Behind the sloping front of a benchtop instrument, one bracket carries the touch display and ties the front mouldings to the chassis. Millimetres from the centre of the face: u across, v up the slope, w outward.

- Display: 196×146, 650 g, back at w -19, M3 threads at (±85, ±60). Its leads leave within u ±55, v ±35.
- The mouldings end in posts at w -19, at (±130, ±66) and (±112, ±60), cored for 3.5 mm thread-forming screws.
- Chassis walls: inner faces at u ±141.8, each with 4.5 mm holes at (v, w) = (12, -61) and (43, -66). Thread-forming screws of 4.2 mm go through them from inside, into cored posts of the side panels.
- Leads of a lamp and a USB socket come back at u -126, v 47 and -31.
- Load: the display's weight and finger taps.
- Hidden inside a dry housing.
- 3,000 a year; we have our own sheet-metal and machine shop.

Display and posts all end in one plane, w = -19, so a flat plate can take all twelve screws. Two flanges bent back at its ends reach the chassis. That makes a laser-cut blank with two folds, which needs no press tool.

- **Sheet:** 1.2 mm galvanised steel, which needs no paint inside the housing. The display weighs 0.65 × 9.81 = 6.4 N, or 1.6 N for each of its four screws.
- **Flanges:** their outer faces are 283.6 mm apart and lie against the chassis walls. They are 56 mm deep, because the chassis holes lie 42 and 47 mm behind the plate's front. This leaves 9 mm of metal beyond the further hole's centre.
- **Holes for the posts:** 4 mm for 3.5 mm screws, so the mouldings can settle by 0.25 mm each way before they are tightened.
- **Openings:** 140 × 90 mm in the middle for the display's leads, and a slot of 14 × 100 mm for those of lamp and USB socket.

CAD program (CadQuery, mm):

```python
"""Display bracket, drawn as seen from behind: x = -u, y = v, and z runs backward from the plate's front at w = -19."""

import cadquery as cq

LAMP = (-126, 47)
FRAME_BOSSES = [(x, y) for x in (-130, 130) for y in (-66, 66)]
BEZEL_BOSSES = [(x, y) for x in (-112, 112) for y in (-60, 60)]
DISPLAY_SCREWS = [(x, y) for x in (-85, 85) for y in (-60, 60)]
BRACKET_SCREWS = [(12, 42), (43, 47)]  # up the face, and behind the bracket
SHEET, LEAD = 1.2, 2  # sheet and bend radius; flat between a plate and its bends
CHASSIS_X = 143


def clearance(d):
    return {3: 3.4, 4: 4.5, 5: 5.5}[d]


def pad(size, r):
    """A rectangle of sheet with round corners."""
    return cq.Workplane("XY").rect(*size).extrude(SHEET).edges("|Z").fillet(r)


def flange(y0, y1, out, high, t):
    """A wall of sheet, bent up at x = out from y0 to y1."""
    root = flat_to(out, t)
    return (
        cq.Workplane("XZ", origin=(0, y0, 0))
        .moveTo(root, 0)
        .lineTo(out - 2 * t, 0)
        .tangentArcPoint((out, 2 * t), relative=False)
        .lineTo(out, high)
        .lineTo(out - t, high)
        .lineTo(out - t, 2 * t)
        .tangentArcPoint((out - 2 * t, t), relative=False)
        .lineTo(root, t)
        .close()
        .extrude(y0 - y1)
    )


def flat_to(out, t=SHEET):
    """Where a plate ends, whose flange stands at out."""
    return out - 2 * t - LEAD


out = CHASSIS_X - SHEET
wall = flange(2, 53, out, 56, SHEET)
bracket_holes = (
    cq.Workplane("YZ")
    .pushPoints(BRACKET_SCREWS)
    .circle(clearance(4) / 2)
    .extrude(out, both=True)
)
plate_holes = (
    cq.Workplane("XY")
    .pushPoints(FRAME_BOSSES + BEZEL_BOSSES)
    .circle(4 / 2)
    .extrude(SHEET)
)
display_holes = (
    cq.Workplane("XY")
    .pushPoints(DISPLAY_SCREWS)
    .circle(clearance(3) / 2)
    .extrude(SHEET)
)

result = (
    pad((2 * flat_to(out), 150), 3)
    .union(wall)
    .union(wall.mirror("YZ"))
    .cut(bracket_holes)
    .cut(plate_holes)
    .cut(display_holes)
    .cut(pad((140, 90), 8))
    .cut(pad((14, 100), 4).translate((-LAMP[0] - 3, 1, 0)))
)
```
